This lid closes the bay with the drives, control board and mains supply of a slide-printing robot in a humid cabinet, and a technician must take it off while a deck still overhangs its front 50 mm, 19.5 mm above the support posts, and a column's foot its left 15 mm, 4.5 mm above them. The deck's carriage hangs lower: its sensor flag sweeps the front 11 mm, 3.5 mm above the posts. From the bay's left front corner at the post tops (x right, y back), M4 posts stand at (233, 62), (80.5, 62), (28, 127), (28, 227) and (28, 432); the walls' outer faces lie at x 244 and y 477 and their tops 1.5 mm down, clear of the lid's bends, with M3 nuts 7.5 mm down at y 72, 252 and 442 and at x 45 and 215. A moving cable hanger, 9 mm wide about x 5.5, sweeps y 86 to 426, and the lid carries a stop button with a 16 mm neck at (205, 117) and an M8 cable gland at (210, 28).

The lid has to leave sideways, because deck and column stay above it. So the hanger's slot is a notch open to the left edge: the lid slides back 52 mm from under the deck, 20 mm to the right from under the column's foot, and then lifts. The column must first stand at least 45 mm back from its front stop, or the notch's front end meets the hanger.

It is 1.5 mm DC01 steel, laser-cut, brushed, folded and powder coated against the humid air. The coat insulates, so a serrated washer under the screw at (233, 62) bites through it and earths the lid to its post. Two lips, 15 mm deep, hang outside the right and rear walls; they stiffen the edges, shed drips and take the M3 screws. The corner between them is cut away, so each folds freely.

The notch runs from y 78 to 428 and to x 11. That leaves the hanger 1 mm at its side, 8 mm in front and 2 mm behind. The button's hole is 16.2 mm and the gland's 8.4 mm; the posts' holes are 4.5 mm.

The part in FreeCAD (millimetres):

```python
"""Electrics lid. The bay's left front corner, at the post tops, lies at x 105, y 218, z 0 here."""

import math
import FreeCAD as App
import Part
from FreeCAD import Vector

UP = Vector(0, 0, 1)
RIGHT = Vector(1, 0, 0)
BACK = Vector(0, 1, 0)


def grid(us, vs):
    return [(u, v) for u in (us if isinstance(us, (tuple, list)) else [us]) for v in (vs if isinstance(vs, (tuple, list)) else [vs])]


clearance = {2.5: 2.9, 3: 3.4, 4: 4.5, 5: 5.5, 6: 6.6}
base_right = 349
base_rear = 695
base_top = 100
sheet_t, bend_r = 1.5, 1.5  # the cut edges of panels, lids and covers are brushed to a break of 0.2 before they are folded and coated
lid_z = base_top - sheet_t
electrics_posts = grid((338, 185.5), 280) + grid(133, (345, 445, 650))
lid_seams = (82, 105)
lid_gap = 0.3
lid_lip, lip_screw_z, lip_screws_y, lip_screws_x = 15, 91, (290, 470, 660), (-15, 60, 150, 320)
x_stage_y = 154
beam_half = 64
cable_x, cable_slot = 110.5, (11, (296, 646))
cord_clamp_at = (-45, 246)
stop_at, stop_d = (310, 335), 16  # on top, clear of the deck's sweep
gland_at = (315, cord_clamp_at[1])
gland_m = 8


def seats(way, level, points):
    """Places on the face that looks toward way and lies at level; points are in the other two axes."""
    k = [way.x, way.y, way.z].index(1)
    return [Vector(*p[:k], level, *p[k:]) for p in points]


def drilled(d, way, level, points, depth):
    return [Part.makeCylinder(d / 2, depth, at, way * -1) for at in seats(way, level, points)]


def cleared(m, way, level, points, depth):
    return drilled(clearance[m], way, level, points, depth)


def block(x, y, z, r=0):
    """A block between the given limits; its upright edges have radius r."""
    solid = Part.makeBox(x[1] - x[0], y[1] - y[0], z[1] - z[0], Vector(x[0], y[0], z[0]))
    if r:
        middle = (z[0] + z[1]) / 2
        solid = solid.makeFillet(r, [e for e in solid.Edges if abs(e.CenterOfMass.z - middle) < 1e-6])
    return solid


def folded(way, level, t=sheet_t, r=bend_r):
    """The section of a sheet that runs toward way and turns down, with the lip's inner face at level."""
    def at(u, z):
        return way * u + UP * z

    def bend(radius):
        s = radius * math.sqrt(0.5)
        return Part.Arc(at(level - r, radius - r), at(level - r + s, s - r), at(level - r + radius, -r)).toShape()

    end = t - lid_lip
    inner = [
        Part.makeLine(at(level - 10, 0), at(level - r, 0)),
        bend(r),
        Part.makeLine(at(level, -r), at(level, end)),
    ]
    outer = [
        Part.makeLine(at(level + t, end), at(level + t, -r)),
        bend(r + t),
        Part.makeLine(at(level - r, t), at(level - 10, t)),
    ]
    ends = [
        Part.makeLine(at(level, end), at(level + t, end)),
        Part.makeLine(at(level - 10, t), at(level - 10, 0)),
    ]
    return Part.Face(Part.Wire(inner + ends[:1] + outer + ends[1:]))


lid_front, lid_rear = x_stage_y + beam_half + 0.5, base_rear - bend_r


def side_lip(lid, x, end):
    """Turns a lid's right edge down, with its inner face at x, from the front to y = end."""
    section = folded(RIGHT, x).translated(BACK * lid_front)
    lid = lid.fuse(section.extrude(BACK * (end - lid_front))).removeSplitter()
    return lid.cut(block((x - bend_r - sheet_t, x), (end, base_rear), (0, sheet_t)))


def rear_lip(lid, left, right):
    """Turns a lid's rear edge down over the rear panel."""
    section = folded(BACK, base_rear).translated(RIGHT * left)
    lid = lid.fuse(section.extrude(RIGHT * (right - left))).removeSplitter()
    return lid.cut(cleared(3, BACK, base_rear + sheet_t, grid([x for x in lip_screws_x if left < x < right], lip_screw_z - lid_z), sheet_t))


def make_electrics_lid():
    """Carries the stop button and the cord's gland, and uncovers board, drives and supply with the column in place; its notch is the slot for the cable hanger."""
    left, right = lid_seams[1] + lid_gap, base_right - bend_r
    lid = block((left, right), (lid_front, lid_rear), (0, sheet_t))
    lid = side_lip(lid, base_right, lid_rear - sheet_t)
    lid = rear_lip(lid, left, right - sheet_t)
    cuts = [block((left - 10, cable_x + cable_slot[0] / 2), cable_slot[1], (0, sheet_t), 3)]
    cuts += drilled(stop_d + 0.2, UP, sheet_t, [stop_at], sheet_t)
    cuts += drilled(gland_m + 0.4, UP, sheet_t, [gland_at], sheet_t)
    cuts += cleared(4, UP, sheet_t, electrics_posts, sheet_t)
    cuts += cleared(3, RIGHT, base_right + sheet_t, grid(lip_screws_y, lip_screw_z - lid_z), sheet_t)
    return lid.cut(cuts).removeSplitter()


result = make_electrics_lid()
Part.show(result)
```
